We need 150,000 wheels a year for a three-wheeled solar toy car whose axles lie 14 mm above the floor. Each is pressed once, at the factory, onto a 2 mm steel axle that has a shoulder 3 mm from the wheel's middle plane and, from there, a knurl 2 mm long and 2.1 mm over its crests (2.09 to 2.13 mm as made), which lie 0.5 mm apart; on the other side a bearing wall faces the wheel 4 mm from the middle plane, and the opening in the hull is 8 mm wide and 30.4 mm long. The front wheel has a bearing wall on the shoulder side too, also 4 mm from the middle plane, and a collar on its axle, 4.4 mm across, stands 0.7 mm out from the shoulder toward it. A wheel may have to pass the full stall torque of 3.4 mN m, carries up to 60 N when a child leans on the car, and runs on smooth floors at about 200 rpm.

The axle height sets the diameter at 28 mm. The wheel is ABS, moulded with its parting line round the middle of the tread, so both sides draw freely.

The tread is 6 mm wide and keeps 1 mm from each side of the opening. Only the hub stands 0.7 mm further out, on the bearing side. It rubs there on a small radius, where friction costs the weak drive least.

The bore is 2 mm, the size of the plain shaft, so the wheel slides on straight and then grips the knurl by 0.1 mm. The bore must be held between 2.00 and 2.07 mm, which keeps the grip between 0.02 and 0.13 mm. Even at the least, 13 crests cut in 0.01 mm deep over 1.7 mm, and at 40 MPa they hold about 9 mN m against the 3.4 of a stall. A 5 mm hub leaves 1.5 mm of wall to hold that grip. A 1.7 mm web joins it to a rim that starts at 1.15 mm, which keeps the sections even against sink.

The gate sits on a pad beside the hub, on the shoulder side, so its stub touches neither floor nor bearing wall. On the front wheel the axle's collar keeps the wall on that side 0.7 mm from the pad, so the stub must stay shorter than that. The tread's edges are rounded to 0.8 mm.

The part in FreeCAD (millimetres):

```python
"""Wheel. Hub, web and rim. The hub's end at +Z is the thrust face; the other meets the axle's shoulder, and has the gate's pad beside it."""

import math
import FreeCAD as App
import Part
from FreeCAD import Vector

WALL = 1.2
DRAFT = 1.0
LEAD_IN = 0.3
GATE_R = 3.8
WHEEL_D, WHEEL_W, WHEEL_EDGE = 28.0, 6.0, 0.8
HUB_D, HUB_PROUD, WEB_T, GATE_PAD_W = 5.0, 0.7, 1.7, 1.6  # the hub stands proud toward the bearing wall
AXLE_D = 2.0
HUB_BORE = AXLE_D
SHOULDER, HUB_END = WHEEL_W / 2, WHEEL_W / 2 + HUB_PROUD  # from the middle of a wheel


def lean(height, angle=DRAFT):
    """How far a drafted face moves over that height."""
    return height * math.tan(math.radians(angle))


def block(length, width, z0, z1, radius, angle=DRAFT):
    """A block of that size at z0 that narrows toward z1; a negative angle widens it."""
    x, y = length / 2 - radius, width / 2 - radius  # centres of the corners
    wires = []
    for z, less in ((z0, 0), (z1, lean(abs(z1 - z0), angle))):
        r = radius - less
        m = r * math.sqrt(0.5)
        outline = [
            Part.LineSegment(Vector(-x, -y - r, z), Vector(x, -y - r, z)),
            Part.Arc(Vector(x, -y - r, z), Vector(x + m, -y - m, z), Vector(x + r, -y, z)),
            Part.LineSegment(Vector(x + r, -y, z), Vector(x + r, y, z)),
            Part.Arc(Vector(x + r, y, z), Vector(x + m, y + m, z), Vector(x, y + r, z)),
            Part.LineSegment(Vector(x, y + r, z), Vector(-x, y + r, z)),
            Part.Arc(Vector(-x, y + r, z), Vector(-x - m, y + m, z), Vector(-x - r, y, z)),
            Part.LineSegment(Vector(-x - r, y, z), Vector(-x - r, -y, z)),
            Part.Arc(Vector(-x - r, -y, z), Vector(-x - m, -y - m, z), Vector(-x, -y - r, z)),
        ]
        wires.append(Part.Wire([curve.toShape() for curve in outline]))
    return Part.makeLoft(wires, True, True)


half, rim = WHEEL_W / 2, WHEEL_D / 2 - WALL
outer, inner = ([
    (HUB_BORE / 2, end - LEAD_IN), (HUB_BORE / 2 + LEAD_IN / 2, end),
    (HUB_D / 2 - lean(half), end), (HUB_D / 2, WEB_T / 2),
    (rim - lean(half, 3), WEB_T / 2), (rim, half), (WHEEL_D / 2 - lean(half), half),
] for end in (HUB_END, SHOULDER))
points = [*outer, (WHEEL_D / 2, 0), *((r, -z) for r, z in reversed(inner))]
section = Part.Face(Part.makePolygon([Vector(r, 0, z) for r, z in points + points[:1]]))
wheel = section.revolve(Vector(0, 0, 0), Vector(0, 0, 1), 360)

wheel = wheel.makeFillet(WHEEL_EDGE, [
    e for e in wheel.Edges if isinstance(e.Curve, Part.Circle)
    and math.isclose(e.Curve.Radius, WHEEL_D / 2 - lean(half), abs_tol=1e-5)])
wheel = wheel.makeFillet(0.5, [
    e for e in wheel.Edges if isinstance(e.Curve, Part.Circle)
    and math.isclose(abs(e.Curve.Center.z), WEB_T / 2, abs_tol=1e-5)])

pad = block(2 * GATE_PAD_W, GATE_PAD_W, 0, -SHOULDER, radius=0.6)
pad.translate(Vector(GATE_R - GATE_PAD_W / 2, 0, 0))

result = wheel.fuse(pad).removeSplitter()
Part.show(result)
```
